- Keeps household dust out of the space between a small display and the lens in front of it.
- Datum: centre of the lit picture (35×17.5), on the front face of the display's glass; mm.
- Glass: 42 wide, from 16.35 below the datum to 10.85 above.
- Head wall in front: 1.0 from the glass when closed, with an opening of 36.6×19.6 centred on the datum.
- Fitting: the wall comes down from above at 1.6 from the glass. It closes to 1.0 while still 4.6 to 3.8 above its final height, then slides the rest of the way. This is repeated at every service.
- The glass must not be pressed hard, and the picture must stay clear.
- Needed: 5,000 a year.

The gap is 1.6 mm while the wall comes down and 1.0 mm when it is closed. Foam 1.5 mm thick therefore stays clear at first and ends up squeezed by a third. I choose a soft foam with a slick skin, so that it pushes with only about 1 N by my estimate and lets the wall slide. It is a flat frame, cut on a steel-rule die and stuck to the glass.

The inner window is 36 × 19 mm, at least 0.5 mm clear of the lit picture. The outside is 42 mm wide, like the glass, which leaves 3 mm of foam at each side.

The height of 31 mm comes from the fitting. When the squeeze starts, the wall's opening is still 4.6 mm too high, with its upper edge 14.4 mm above the datum. The foam reaches 15.5 mm, 1.1 mm past that edge, so that it doesn't spring into the opening and get caught. It overhangs the glass at the top for this.

A height of 29 mm would pass the edge by only 0.1 mm, which is too small. A steel-rule die holds soft foam only to about ±0.5 mm in height, or 0.25 mm at each edge, and placing it on the glass adds to that, so some gaskets would still be caught. At 31 mm, the die leaves 1.1 − 0.25 = 0.85 mm at the top edge for the placing. The lower edge still lies on the glass, 0.85 mm from its end.

The part in OpenSCAD (millimetres):

```openscad
// Display gasket. Soft foam with a slick skin, stuck on the display's glass and over its top edge. It keeps dust out, and pushes on the wall with only 1 N.

$fn = 96;

lens_r = 1;
view_w = 36; // round the active area of 35 x 17.5
view_h = 19;
gasket_w = 42;
gasket_h = 31;
gasket_t = 1.5; // squeezed to 1 between glass and wall; its top edge has passed the opening before the squeeze begins
eps = 0.01;

module rounded_rectangle(w, h, r) {
    offset(r = r)
        square([w - 2 * r, h - 2 * r], center = true);
}

module gasket() {
    difference() {
        linear_extrude(height = gasket_t)
            rounded_rectangle(gasket_w, gasket_h, lens_r);
        translate([0, 0, -eps])
            linear_extrude(height = gasket_t + 2 * eps)
                rounded_rectangle(view_w, view_h, lens_r);
    }
}

gasket();
```
